- Cross tube that joins the hind legs of a figure's steel frame to its trunk. One per figure, 20 figures a year.
- Datum: the middle of the tube.
- Front face: two 30 x 30 longerons butt on at 80 to each side.
- Rear face: two 30 x 30 thigh tubes butt on, centred 182 to each side and leaning inward by 10°. The left one arrives at 45°, so its cut end is about 42 high.
- Top: a 5 mm bulkhead stands along the middle.
- Worst load: 500 N up one thigh, whose foot stands 355 behind the datum and 256 to the side.
- The padding leaves 210 to each side.
- All joints are welded.

The foot stands far behind the tube, so the load mainly twists it: 500 × 355 = 178 N·m. That calls for a closed section. I take 50 x 30 x 2 box section in S235 and stand it with the 50 side upright, so that the left thigh's 42 mm end lands wholly on the rear face.

The twist gives 178,000/(2 × 48 × 28 × 2) = 33 MPa of shear. The foot also stands 256 - 80 = 176 outside the longeron, so bending there, 500 × 176 = 88 N·m, adds about 22 MPa. Both are low for this steel.

The tube is 412 long. The thighs' outer edges reach about 200, so at least 5 mm remains at each end for the weld, and the tube stays inside the padding. Both ends are sawn square and there are no holes, so the saw is the only machine it needs before welding and priming.

The model, in OpenSCAD:

```openscad
// Hip tube. It runs along x from the middle of its left end, 206 from the brief's datum; y points up and z to the rear.

$fn = 96;

CROSS_BOX = [50, 30, 2];
HIP_Y = 206;

width = CROSS_BOX[0];
height = CROSS_BOX[1];
wall = CROSS_BOX[2];
length = 2 * HIP_Y;

module rounded_rectangle(width, height, r) {
    offset(r = r)
        square([width - 2 * r, height - 2 * r], center = true);
}

rotate([90, 0, 90])
    linear_extrude(height = length)
        difference() {
            rounded_rectangle(width, height, wall + 1);
            rounded_rectangle(width - 2 * wall, height - 2 * wall, 1);
        }
```
